Levers and links in a circuit breaker's drive turn on this pin. It passes through 10 mm bores in a stack 35 mm thick: a moving part 22.5 mm wide in the middle and a 6 mm plate on each side. The worst-loaded place carries 5.3 kN, shared by the two outer plates, and turns through 10° in each of 10,000 operations. Some of the pins are fitted by hand in narrow bays, from one side only, and must come out again for service. Four go into every breaker: 6,000 a year.

Wear matters more than strength here: 5.3 kN over two sections of 77.6 mm² is only 34 MPa in shear. So I case harden 16MnCr5 and grind the journal to 9.94 mm, which runs with 0.06 mm of play.

Since the pin goes in from one side, it has a head of 14 x 2.5 mm at one end and a groove for a spring clip at the other. Both can be managed by hand, and the clip comes off for service. The head is upset from wire, which wastes less steel than turning down 14 mm bar.

From head to groove there are 35.1 mm, leaving 0.1 mm of end play. The groove is 8 mm at its root, with a 2.5 mm land behind it and a 0.5 mm lead-in. Beside the head a round undercut of 0.6 mm radius lets the grinding wheel run out.

The model, in OpenSCAD:

```openscad
// Long pin.

$fn = 96;

CLIP_GROOVE = 8;  // root diameter of the groove
E_CLIP_T = 1;
CLIP_PLAY = 0.05;
CLIP_LAND = 2.5;
RUN = 0.06;
END_PLAY = 0.1;
LEAD_IN = 0.5;
UNDERCUT_R = 0.6;
PIN_D = 10;
PIN_HEAD = [14, 2.5];  // diameter, thickness
BLADE_T = 10;
CHEEK_T = 6;
FORK_GAP = 10.5;
FORK_W = FORK_GAP + 2 * CHEEK_T;
SIDE_PLAY = (FORK_GAP - BLADE_T) / 2;
WIDE_GRIP = FORK_W + 2 * (SIDE_PLAY + CHEEK_T);

// Half section of a running journal that ends in the groove and land for an E-clip.
module clipped_journal(diameter, z0, z1, play = RUN) {
    root = CLIP_GROOVE;
    back = z1 + E_CLIP_T + CLIP_PLAY;
    r = (diameter - play) / 2;
    end = back + CLIP_LAND;
    polygon([
        [0, z0], [r, z0], [r, z1], [root / 2, z1], [root / 2, back],
        [r, back], [r, end - LEAD_IN], [r - LEAD_IN, end], [0, end]
    ]);
}

// Half section; the middle of its grip lies at the origin, the head toward -z.
module headed_pin(grip, play = RUN) {
    start = -grip / 2;
    translate([0, start - PIN_HEAD[1]])
        square([PIN_HEAD[0] / 2, PIN_HEAD[1]]);
    clipped_journal(PIN_D, start, grip / 2 + END_PLAY, play);
}

grip = WIDE_GRIP;
play = RUN;

rotate_extrude()
    difference() {
        headed_pin(grip, play);
        // undercut next to the head
        translate([PIN_D / 2, UNDERCUT_R + END_PLAY - grip / 2])
            circle(UNDERCUT_R);
    }
```
